The riser is the upright last stretch of a diffusion pump's foreline, between an elbow and the flange to the backing pump. It also houses a baffle that stops oil. Heights are from its lower end.

- Below: the elbow's end, 141.3 mm outside and 122.3 bore, to be joined flush on the outside.
- Above: a flange with its underside at 178.4, a socket 142.6 across and 6 deep, and a bore of 128.5.
- The baffle, 126 mm across, drops in from above and must stand on the elbow's edge. Its top plate ends at 143.5.
- Gas rushing out may lift the baffle 2.5 mm at most. A standard bore circlip 4 mm thick stops it, and comes out once a year for washing.
- A cooling coil is wound tight and brazed on the outside from 13 to 137.
- Vacuum and oil vapour inside, 1 bar outside.
- 150 are needed a year.

Both ends are welded and the coil is brazed on, so I use mild steel tube, faced to length and grooved on a lathe. It is 178.4 + 6 = 184.4 mm long, to reach the floor of the flange's socket.

The bore is 128 mm. That gives the baffle 1 mm a side, and it is a standard circlip size. It is also wider than the elbow's bore, which leaves a ledge of (128 − 122.3) / 2 = 2.85 mm for the baffle to stand on.

The outside is 141 mm, close to the elbow's 141.3 for the butt weld and 0.8 mm a side free in the socket.

The circlip's groove is 132 mm across and 4.15 wide. It starts at 145.5, 2 mm over the baffle's top plate and 8.5 mm above the coil. The wall is 6.5 mm, or 4.5 at the groove, where the atmosphere causes only 0.1 × 141 / (2 × 4.5) = 1.6 MPa.

The model, in build123d:

```python
"""Riser."""

from build123d import *

FORE_Z = 247
FORE_TOP = 635
ELBOW_R = 190.5
RISER_D = 141
RISER_WALL = 6.5
FORE_T = 19.1
FORE_SOCKET = 6
RISER_Z = FORE_Z + ELBOW_R
RISER_L = FORE_TOP - FORE_T + FORE_SOCKET - RISER_Z
BAFFLE_T = 1.5
BAFFLE_SPACER = (12, 1.5, 34)
BAFFLE_PLATES = 5
BAFFLE_Z = [RISER_Z + k * (BAFFLE_T + BAFFLE_SPACER[2]) for k in range(BAFFLE_PLATES)]
CLIP_D = 132
CLIP_GROOVE = 4.15
CLIP_FLOAT = 2
CLIP_AT = BAFFLE_Z[-1] + BAFFLE_T + CLIP_FLOAT - RISER_Z
UP = (Align.CENTER, Align.CENTER, Align.MIN)


def ring(outside, inside, height):
    with BuildPart() as piece:
        Cylinder(outside / 2, height, align=UP)
        Hole(inside / 2)
    return piece.part


with BuildPart() as riser:
    add(ring(RISER_D, RISER_D - 2 * RISER_WALL, RISER_L))
    with Locations((0, 0, CLIP_AT)):
        Cylinder(CLIP_D / 2, CLIP_GROOVE, align=UP, mode=Mode.SUBTRACT)  # DIN 472 groove

result = riser.part
```
